- Four of these stand under a removable cargo tray and drop into sockets on a vehicle's deck. 240 a year.
- Datum: the socket's top face, z up.
- Socket: 16 mm bore, 24 mm deep, mouth opened to 19 mm, outside 25 mm. A 6 mm detent pin crosses it at z = -10.
- The tray floor's underside is at z = 18. It is aluminium, 4.8 mm thick, with an 8.4 mm hole on the axis and four M4 threads on a 32 mm circle, at 45° to the detent pin.
- Load: about 1 kN down, with side loads on slopes.
- Two people set the tray down by hand, rarely level, and lift one end first.
- The detent pin must go in without tools, though the tray is never quite true. Grit and water.

The tray arrives tilted, so the tip matters more than strength. Only the top 5 mm of the peg fits closely, at 15.6 mm in the 16 mm bore. Below that it tapers to 13 mm and then to a 6 mm tip, 22 mm down. It finds the socket by itself and leaves it at an angle without jamming.

A 24 mm shoulder rests on the socket's rim. After chamfers the ring of contact is 132 mm², so 1 kN gives under 8 MPa. The cross hole is 7.2 mm for a 6 mm pin, which forgives 0.6 mm of misfit up or down.

Above the shoulder, a 40 mm flange, 7.5 mm thick, spreads the load on the aluminium floor. An M8 thread on the axis holds the peg. Four M4 screws fix its angle, so the cross hole stays in line with the socket's. It is turned from free-cutting steel and zinc-plated.

The part in FreeCAD (millimetres):

```python
"""Tray peg."""

import math

import FreeCAD as App
import Part
from FreeCAD import Vector

PITCH = {3: 0.5, 4: 0.7, 5: 0.8, 6: 1, 8: 1.25, 12: 1.75, 16: 2}  # ISO 261 coarse
TAP_DRILL = {3: 2.5, 4: 3.3, 5: 4.2, 6: 5, 8: 6.8, 16: 14}
TAP_DEPTH = 16
CLEAR = {3: 3.4, 4: 4.5, 5: 5.5, 6: 6.6, 8: 8.4}
DECK_Z = 402
RING_PIN_Z = 449
PASS_HOLE = 7.2
TRAY_Z = 477
SOCKET_H = 57
PEG_D = 16
PEG_L = 22
PEG_FLANGE = 7.5
PEG_PCD = 32


def toward(place, angle, distance):
    return (place[0] + distance * math.cos(math.radians(angle)), place[1] + distance * math.sin(math.radians(angle)))


def bolt_circle(place, pcd, start=45):
    return [toward(place, start + 90 * k, pcd / 2) for k in range(4)]


def half_section(outside, inside=(), start=0, edge=0.5):
    """Half the section of a turned piece. Steps are (diameter, z at which it ends); outer corners are chamfered."""
    def side(steps):
        ends = [start] + [z for _, z in steps]
        return [Vector(d / 2, 0, z) for (d, _), pair in zip(steps, zip(ends, ends[1:])) for z in pair]

    corners, points = side(outside) + side(inside or [(0, outside[-1][1])])[::-1], []
    for before, corner, after in zip(corners[-1:] + corners, corners, corners[1:] + corners[:1]):
        back, on = before - corner, after - corner
        size = min(edge, 0.4 * back.Length, 0.4 * on.Length)
        if corner.x > 0 and back.cross(on).y > 0 and size >= 0.15:
            points += [corner + back * (size / back.Length), corner + on * (size / on.Length)]
        else:
            points.append(corner)
    return Part.Face(Part.makePolygon(points + points[:1]))


def tapped_holes(shape, mouths, out, size, depth):
    """Blind tapped holes, drilled three pitches deeper than their thread."""
    for mouth in mouths:
        shape = shape.cut(Part.makeCylinder(size / 2, depth, mouth, -out))
        shape = shape.cut(Part.makeCylinder(TAP_DRILL[size] / 2, depth + 3 * PITCH[size], mouth, -out))
    return shape


def cross_hole(shape, z, diameter):
    return shape.cut(Part.makeCylinder(diameter / 2, 100, Vector(-50, 0, z), Vector(1, 0, 0)))


top, land = TRAY_Z - DECK_Z - SOCKET_H, (PEG_D - 0.4) / 2
origin, axis = Vector(0, 0, 0), Vector(0, 0, 1)
peg = half_section([(24, top - PEG_FLANGE), (40, top)]).revolve(origin, axis, 360)

# a short land and a long taper: it finds its socket, and leaves it askew
profile = [(0, 0), (0, -PEG_L), (3, -PEG_L), (6.5, -16), (land, -5), (land, 0), (0, 0)]
taper = Part.Face(Part.makePolygon([Vector(x, 0, z) for x, z in profile]))
peg = peg.fuse(taper.revolve(origin, axis, 360)).removeSplitter()

peg = tapped_holes(peg, [Vector(0, 0, top)], axis, 8, TAP_DEPTH)
peg = cross_hole(peg, RING_PIN_Z - DECK_Z - SOCKET_H, PASS_HOLE)
for x, y in bolt_circle((0, 0), PEG_PCD):
    peg = peg.cut(Part.makeCylinder(CLEAR[4] / 2, top + 1, Vector(x, y, 0)))

result = peg.removeSplitter()
Part.show(result)
```
